- Holds the outer ring of a motor's front bearing in its bracket, without play, against 980 N toward the rotor.
- Datum: the bearing's face on the rotor side.
- Bearing: 80 mm outside; its outer ring's face runs from 67 to 80 mm. It stands 2.8 mm out of the bracket.
- Bracket: four M5 screws come through it from outside, on a 90 mm circle. A 4 mm dowel stands out of it at 45 mm radius, 9 degrees from one screw.
- Rotor: a ring of 82 mm diameter turns 7 mm beyond the datum.
- The part waits loose on the rotor while the bracket goes on, and cannot be reached by hand then.
- It must later pass through a 110 mm bore.
- 20,000 a year.

The screws must find their threads blind, so the part has to hold its own place. It is a ring of S355, 104 mm outside and 71 mm inside, blanked from 8 mm plate, then recessed, drilled and tapped.

A recess of 80.2 mm, 2.5 mm deep, centres it on the bearing. The ring can back off only 1.5 mm before it meets the rotor, so the recess never leaves the bearing. A 4.5 mm hole at 47 mm radius takes the dowel and lines up the four threads. At the brief's 45 mm, which is also the threads' radius, the 4 mm dowel can drop into a thread, which is at least 4.13 mm wide inside; every thread then sits 9 degrees, or 7 mm, from its screw. At 47 mm the dowel rides over the threads, and its hole keeps 2.75 mm of wall to the rim. The bracket's designer is asked to move the dowel and its boss out by 2 mm, to 47 mm radius at the same angle; the ring fits only a dowel in that place.

The bearing stands out 2.8 mm and the recess is 2.5 mm deep, so 0.3 mm stays open to the bracket and all the clamp goes into the bearing ring. The axial load is 245 N a screw. The full 8 mm of plate is threaded, 1.6 times the screw's diameter. Zinc plating protects it.

The part in FreeCAD (millimetres):

```python
"""Bearing keeper. Its recess centres it on the bearing, and is deeper than it can back off toward the rotor; the bracket's dowel lines up its threads.
z = 0 is its face toward the rotor; the datum, the bearing's face, lies at z = 5.5, and the bracket is on the +z side."""

from math import cos, radians, sin
import FreeCAD as App
import Part
from FreeCAD import Vector

KEEPER_CIRCLE = 90
SPIGOT_EDGE = 0.3
FRONT_BEARING = (40, 80, 18)
KEEPER_D, KEEPER_BORE, KEEPER_T, KEEPER_RECESS, KEEPER_PLAY = 104, 71, 8, 2.5, 0.2
KEEPER_PIN = (4, 12)
KEEPER_PIN_AT = (47, 36)  # radius and angle; further out than the threads, so that the dowel can't drop into one
CLEARANCE = {3: 3.4, 4: 4.5, 5: 5.5, 8: 9}


def polar(r, angle):
    return r * cos(radians(angle)), r * sin(radians(angle))


def circle_of(d, count, start):
    return [polar(d / 2, start + k * 360 / count) for k in range(count)]


KEEPER_SCREWS = circle_of(KEEPER_CIRCLE, 4, 45)
KEEPER_DOWEL = polar(*KEEPER_PIN_AT)


def half_section(points):
    """A face in the XZ plane through (radius, height) points."""
    corners = [Vector(r, 0, z) for r, z in points]
    return Part.Face(Part.makePolygon(corners + corners[:1]))


RECESS_R = (FRONT_BEARING[1] + KEEPER_PLAY) / 2
KEEPER_SEAT = [(RECESS_R + SPIGOT_EDGE, KEEPER_T), (RECESS_R, KEEPER_T - SPIGOT_EDGE), (RECESS_R, KEEPER_T - KEEPER_RECESS), (KEEPER_BORE / 2, KEEPER_T - KEEPER_RECESS)]

section = half_section([*KEEPER_SEAT, (KEEPER_BORE / 2, 0), (KEEPER_D / 2, 0), (KEEPER_D / 2, KEEPER_T)])
keeper = section.revolve(Vector(0, 0, 0), Vector(0, 0, 1), 360)

holes = [Part.makeCylinder(5 / 2, KEEPER_T + 2, Vector(x, y, -1)) for x, y in KEEPER_SCREWS]  # M5
holes.append(Part.makeCylinder(CLEARANCE[KEEPER_PIN[0]] / 2, KEEPER_T + 2, Vector(*KEEPER_DOWEL, -1)))

result = keeper.cut(holes)
Part.show(result)
```
